Please design the support on which a saxophone's octave lever rocks.

- It stands on the brass body tube, whose outside radius is 12.8 mm there, and is fixed to it before painting.
- The lever's hinge axis runs across the tube, 10 mm above its wall.
- The hinge is a shouldered screw with an M2.5 thread, 3 mm long. Its shoulder is 2.95 mm across and must seat firmly on the support.
- The lever is 3 mm thick. Its mid-plane is 7.5 mm to one side of the support's centre, so the support must stay within 6 mm of its own centre on that side. Round the screw, the lever's hinge tube, 4.5 mm across, reaches to 3.1 mm from that centre, and the support must clear it too.
- Load: 15 N toward the tube, acting in the lever's mid-plane.
- The thumb works close by: no sharp edges.
- One per instrument, 3,000 a year.

The load is small but sits 7.5 mm off centre, so the post is sized in bending. A 4 mm shank gives 15 × 7.5 / 6.28 mm³ = 18 MPa, little for brass. It is turned from C360 bar, which cuts cleanly and solders well.

The top is a 6.8 mm ball centred on the hinge axis. It gives the cross hole 5.9 mm of M2.5 thread, nearly twice what the screw uses. The hole runs right through, and the rim of its open end, away from the lever, would be sharp. A 0.2 mm chamfer there keeps the ball smooth to the thumb.

On a plain ball, the screw's shoulder wouldn't seat firmly. It would bear only on the sharp rim of the hole, because the ball falls away by 0.1 mm at the shoulder's edge. So the ball has a flat on the lever's side, faced 3 mm from its centre. That flat is 3.2 mm across and takes the whole shoulder; the lever's tube stays 0.1 mm clear of it. A 6.5 mm ball would have to be faced 2.85 mm from its centre, which would draw the lever 0.15 mm out of its place.

An 8 mm foot spreads the solder and stays inside the 6 mm limit. It is hollowed to a radius of 16.5 mm. On the 12.8 mm tube it touches along the middle and stands off about 0.15 mm at the sides, a gap that solder fills. A cone leads from foot to shank.

The part in CadQuery (millimetres):

```python
"""Thumb post."""

from math import acos, cos, sin
import cadquery as cq

THREAD = 2.5
BALL_D, SHANK_D, WAIST_R, FOOT_D, FOOT_H = 6.8, 4, 1.5, 8, 1
SEAT, CHAMFER = 3, 0.2  # SEAT: from the ball's centre to the flat under the screw's shoulder
UPPER_SADDLE = 16.5
FORK_H = 10


def saddled(body, r):
    """A turned piece whose foot is hollowed to a tube that runs along x."""
    tube = cq.Workplane("YZ", origin=(0, 0, -r)).circle(r).extrude(r, both=True)
    return body.cut(tube)


def turned_post(h):
    ball, shank = BALL_D / 2, SHANK_D / 2
    a = acos((shank + WAIST_R) / (ball + WAIST_R))
    waist_z = h - (ball + WAIST_R) * sin(a)
    return (
        cq.Workplane("XZ")
        .moveTo(0, -0.6)
        .lineTo(FOOT_D / 2, -0.6)
        .lineTo(FOOT_D / 2, FOOT_H)
        .lineTo(shank, FOOT_H + 2.5)
        .lineTo(shank, waist_z)
        .threePointArc(
            (shank + WAIST_R * (1 - cos(a / 2)), waist_z + WAIST_R * sin(a / 2)),
            (ball * cos(a), h - ball * sin(a)),
        )
        .threePointArc((ball, h), (0, h + ball))
        .close()
        .revolve(360, (0, 0, 0), (0, 1, 0))
    )


h = FORK_H
hole = THREAD
saddle = UPPER_SADDLE

post = saddled(turned_post(h), saddle)
post = post.cut(
    cq.Workplane("XZ", origin=(0, 0, h)).circle(hole / 2).extrude((BALL_D + 1) / 2, both=True)
)

# The flat for the screw's shoulder, on the lever's side (-y)
post = post.cut(cq.Workplane("XZ", origin=(0, -SEAT, h)).circle(BALL_D / 2).extrude(1))

# The chamfer at the open end of the hole, for the thumb
mouth = hole / 2 + CHAMFER
tip = ((BALL_D / 2) ** 2 - mouth**2) ** 0.5 - mouth
post = post.cut(
    cq.Solid.makeCone(0, BALL_D / 2, BALL_D / 2, cq.Vector(0, tip, h), cq.Vector(0, 1, 0))
)

result = post
```
